- Presses a pack of three thin spring-steel discs onto an alternator's drive hub, so that the discs carry 5,289 N·m by friction. The discs must flex slightly outside the clamped zone.
- Datum: the pack's face on the engine's side; distances count toward the engine.
- The hub's face behind the pack is 250 mm across. Its centring spigot, 159.97 mm, passes through the discs and ends at 9 mm.
- Eight M20 bolts on 195 mm, heads toward the engine, 30 mm across flats and 12.5 mm high.
- All this turns with the flywheel, in a pocket 300 mm across that ends at 39 mm.
- 1,800 rpm; dry, warm air.
- 60 a year.

Friction has to pass 5,289 N·m at a radius of 97.5 mm: 54 kN, or 6.8 kN at each bolt. Heads alone would press eight small spots on 2 mm discs and let them lift in between. A stiff ring spreads the force.

It is laser-cut from 10 mm S355 plate, drilled in a jig and phosphated; a flat ring needs no lathe.

- **250 mm outside,** as wide as the hub's face. The discs are then gripped at the same radius on both sides, and bend from one clean edge.
- **160.3 mm bore.** It goes over the spigot with 0.33 mm of play. Centring is the discs' task, and a tight ring would only fight them.
- **10 mm thick.** It covers the end of the spigot, and with the bolt heads it reaches 22.5 mm into the pocket, over 16 mm short of its floor.
- **Eight 22 mm holes,** with play for the M20 bolts.

CAD program (build123d, mm):

```python
"""Clamp ring."""

from math import cos, radians, sin
from build123d import *

CLEAR = {4: 4.5, 5: 5.5, 6: 6.6, 8: 9, 10: 11, 12: 13.5, 16: 17.5, 20: 22}
HUB_D = 250
HUB_PCD = 195
HUB_SPIGOT = (160, 15)
CLAMP_RING_T = 10
CUT = Mode.SUBTRACT
WAY = {"X": (1, 0, 0), "Y": (0, 1, 0), "Z": (0, 0, 1)}


def across(axis, at):
    return {"X": Plane.YZ.offset(at), "Y": Plane.XZ.offset(-at), "Z": Plane.XY.offset(at)}[axis]


def circle_of(d, n, start=0):
    return [(d / 2 * cos(radians(start + 360 * k / n)), d / 2 * sin(radians(start + 360 * k / n))) for k in range(n)]


def rounds(axis, d, start, end, at=((0, 0),), bore=0, mode=Mode.ADD):
    with BuildSketch(across(axis, min(start, end))) as sketch:
        with Locations(*at):
            Circle(d / 2)
            if bore:
                Circle(bore / 2, mode=CUT)
    extrude(sketch.sketch, abs(end - start), dir=WAY[axis], mode=mode)


def holes(axis, d, start, end, at=((0, 0),)):
    if at:
        rounds(axis, d, start, end, at, mode=CUT)


with BuildPart() as ring:
    rounds("X", HUB_D, 0, CLAMP_RING_T, bore=HUB_SPIGOT[0] + 0.3)
    holes("X", CLEAR[20], 0, CLAMP_RING_T, circle_of(HUB_PCD, 8, 22.5))

result = ring.part
```
